Chips fall on a slider whose table runs along a 72 mm wide slot, and this piece keeps the slot shut on both sides of the table. It lies in a channel 83 mm wide, held down by magnetic strips 3 mm wide at 39.2 mm either side of the centre line. Its ends enter slots 7.6 mm deep, which are 74 mm wide at the face and narrow to 51 at the floor in curves of 12.5 mm radius, and whose faces are 470.5 mm apart; at the first face two M2.5 screws stand 18 mm either side of the centre, and at the other a bar presses it down. Rollers in the table, 96 mm apart, lift it by 7.3 mm, and it must lie flat again 30 mm beyond them, through five million double strokes; 3,000 are needed a year.

Magnets have to hold it and the table bends it at every pass, so the band is martensitic 420 stainless strip, bought hardened, with rounded edges. Austenitic spring strip is magnetic only as far as it is cold-worked.

It is 0.1 mm thick. A 25 mm bending radius gets it up and down within the 30 mm, at 200,000 × 0.05 / 25.05 = 399 MPa. Twice the thickness would double that stress.

At 82 mm wide it covers the strips fully and overlaps the slot by 5 mm on each side, with 0.5 mm to the channel's walls.

One die crops both ends to tongues, 56 mm wide and 7.3 long, and pierces two 2.7 mm holes for the screws. The other tongue has no holes. Its shoulders stop 1.5 mm short of the slot's face, so slack can run out there before the bar is tightened, and the band lies flat.

The part in FreeCAD (millimetres):

```python
"""Seal band. As it lies, about the middle of the table; the wave travels with the table."""

import FreeCAD as App
import Part
from FreeCAD import Vector
from math import cos, radians, sin, tan

TABLE_X = 390.5
BODY_L = 420
BAND_W = 82
BAND_Z = 44.2
BAND_T, BAND_R, BAND_SLOPE = 0.1, 25, 22  # hardened martensitic strip, which the magnets hold; its wave inside the table bends it to 400 MPa
TONGUE_W, TONGUE_L, BAND_GAP = 56, 7.3, 0.3  # its ends, inside the housings
BAND_TAKE_UP = 1.5  # room between its shoulders and the motor housing's crown, into which the slack runs out before it is clamped
CLAMP_HOLE_D, CLAMP_HOLE_Y = 2.7, 18  # for the far end's M2.5 screws, through clamp and band
FAR_L = 37
FAR_CROWN_X = 26.5
CROWN_X = 24
TABLE_Z = 58
ROLLER_D = 8
ROLLER_X = 48
ROLLER_Z = 47.5
HOUSING_X = FAR_L + BODY_L
BAND_X = (FAR_L - FAR_CROWN_X + BAND_GAP - TABLE_X, HOUSING_X + CROWN_X - BAND_TAKE_UP - TABLE_X)
BAND_HOLE_X = FAR_L - FAR_CROWN_X - TABLE_X
BAND_RISE = ROLLER_Z + ROLLER_D / 2 - BAND_Z
BAND_RAMP = (BAND_RISE - (2 * BAND_R + BAND_T) * (1 - cos(radians(BAND_SLOPE)))) / sin(radians(BAND_SLOPE))
BAND_FOOT = ROLLER_X + (2 * BAND_R + BAND_T) * sin(radians(BAND_SLOPE)) + BAND_RAMP * cos(radians(BAND_SLOPE))
SIDES = (-1, 1)


def outline(corners):
    """A face in XY through corners (u, v) or (u, v, radius)."""
    points = [Vector(c[0], c[1], 0) for c in corners]
    bends = []
    for i, corner in enumerate(corners):
        p = points[i]
        if len(corner) == 2:
            bends.append((p,))
            continue
        radius = corner[2]
        back = (points[i - 1] - p).normalize()
        ahead = (points[(i + 1) % len(points)] - p).normalize()
        half_angle = back.getAngle(ahead) / 2
        setback = radius / tan(half_angle)
        inward = (back + ahead).normalize()
        middle = p + inward * (radius / sin(half_angle) - radius)
        bends.append((p + back * setback, middle, p + ahead * setback))
    edges = []
    for i, bend in enumerate(bends):
        edges.append(Part.LineSegment(bends[i - 1][-1], bend[0]).toShape())
        if len(bend) == 3:
            edges.append(Part.Arc(*bend).toShape())
    return Part.Face(Part.Wire(edges))


def symmetric(half):
    return half + [(-c[0], *c[1:]) for c in reversed(half)]


def band_plan(x0, x1):
    """The band's outline between shoulders at x0 and x1, with a tongue beyond each."""
    half = [(x0 - TONGUE_L, TONGUE_W / 2, 2), (x0, TONGUE_W / 2, 1), (x0, BAND_W / 2),
            (x1, BAND_W / 2), (x1, TONGUE_W / 2, 1), (x1 + TONGUE_L, TONGUE_W / 2, 2)]
    return half + [(x, -y, *r) for x, y, *r in reversed(half)]


half_turn = tan(radians(BAND_SLOPE / 2))
faces = []
for z, foot_r, crest_r in ((BAND_Z, BAND_R + BAND_T, BAND_R), (BAND_Z + BAND_T, BAND_R, BAND_R + BAND_T)):
    wave = symmetric([(foot_r * half_turn - BAND_FOOT, z, foot_r), (-ROLLER_X - crest_r * half_turn, z + BAND_RISE, crest_r)])
    faces.append([(BAND_X[0] - 2 * TONGUE_L, z), *wave, (BAND_X[1] + 2 * TONGUE_L, z)])

profile = outline(faces[0] + faces[1][::-1])
profile.Placement = App.Placement(Vector(0, -BAND_W, 0), App.Rotation(Vector(1, 0, 0), 90))
band = profile.extrude(Vector(0, 2 * BAND_W, 0))
band = band.common(outline(band_plan(*BAND_X)).extrude(Vector(0, 0, TABLE_Z)))
band = band.cut([Part.makeCylinder(CLAMP_HOLE_D / 2, TABLE_Z, Vector(BAND_HOLE_X, s * CLAMP_HOLE_Y, 0)) for s in SIDES])

result = band
Part.show(result)
```
